Telescopic tripod legs are locked by a hand-turned collar that drives a plastic wedge ring between two tubes. This part gives the thin outer tube the thread and the seat that the lock needs.

Datum: the outer tube's end face; plus is towards the foot.
- Outer tube: carbon fibre, 28.6 mm outside, 26.9 mm inside. Adhesive needs a 0.1 mm gap.
- Collar: 33 x 2 mm internal thread from -16 to +5 mm, then 33.2 mm clear to a shoulder at +8 mm. It must still be able to advance 1 mm as the ring wears.
- Wedge ring: 10° half-angle, starting at +1.5 mm, on a cone that measures 26.9 mm at the datum. It needs 5 mm of contact.
- Axial pull from tightening: up to 380 N. Side load at the ring: about 1 kN.
- Sand, rain, frequent turning.
- 6,000 a year.

The sleeve slips 16 mm over the tube, with a 28.8 mm bore for the glue, and an inner shoulder stops it on the tube's end. The bond has π × 28.6 × 16 = 1,440 mm², so even if the full 380 N reached it, that would be only 0.3 MPa.

Beyond the shoulder the bore becomes the seat. It opens at 10° from 26.9 mm and runs to +6.5 mm, which gives the ring its 5 mm of contact. The collar's shoulder is then still 1.5 mm away, enough for wear.

Outside, the 33 x 2 mm thread covers only the last 11 mm, round the seat and its shoulder. Behind it the sleeve drops to a 30.5 mm waist that the collar's thread passes over. The wall there is 0.85 mm, which saves mass.

It is turned from 6061-T6, with bore and taper in one chucking so that they run true, and anodised against wear. The thread is cut slightly under size for the coat.

CAD program (FreeCAD, mm):

```python
"""Upper sleeve. Bonded on the outer tube: the collar's thread outside, the cone's seat inside.

z runs towards the foot from the sleeve's upper end; the brief's datum, the tube's end face, is at z = 16 (TUBE_SEAT).
"""

from math import radians, tan
import FreeCAD as App
import Part
from FreeCAD import Vector

BOND = 0.1
UPPER_D = 28.6
TUBE_WALL = 0.85
SLEEVE_WAIST, SLEEVE_THREAD, TUBE_SEAT, SLEEVE_L, TAPER = 2.5, 11.5, 16, 22.5, 10
THREAD_D = 33


def spun(*points):
    """A body of revolution about z, from the corners (radius, z) of its half section."""
    corners = [Vector(r, 0, z) for r, z in points]
    section = Part.Face(Part.makePolygon(corners + corners[:1]))
    return section.revolve(Vector(0, 0, 0), Vector(0, 0, 1), 360)


def taper_r(z):
    """Radius of the conical seat."""
    return UPPER_D / 2 - TUBE_WALL + (z - TUBE_SEAT) * tan(radians(TAPER))


bore, waist, thread = UPPER_D / 2 + BOND, (THREAD_D - SLEEVE_WAIST) / 2, THREAD_D / 2

result = spun(
    (bore, 0),
    (waist, 0),
    (waist, SLEEVE_THREAD - SLEEVE_WAIST / 2),
    (thread, SLEEVE_THREAD),
    (thread, SLEEVE_L - 1),
    (thread - 1, SLEEVE_L),
    (taper_r(SLEEVE_L), SLEEVE_L),
    (taper_r(TUBE_SEAT), TUBE_SEAT),
    (bore, TUBE_SEAT),
)
Part.show(result)
```
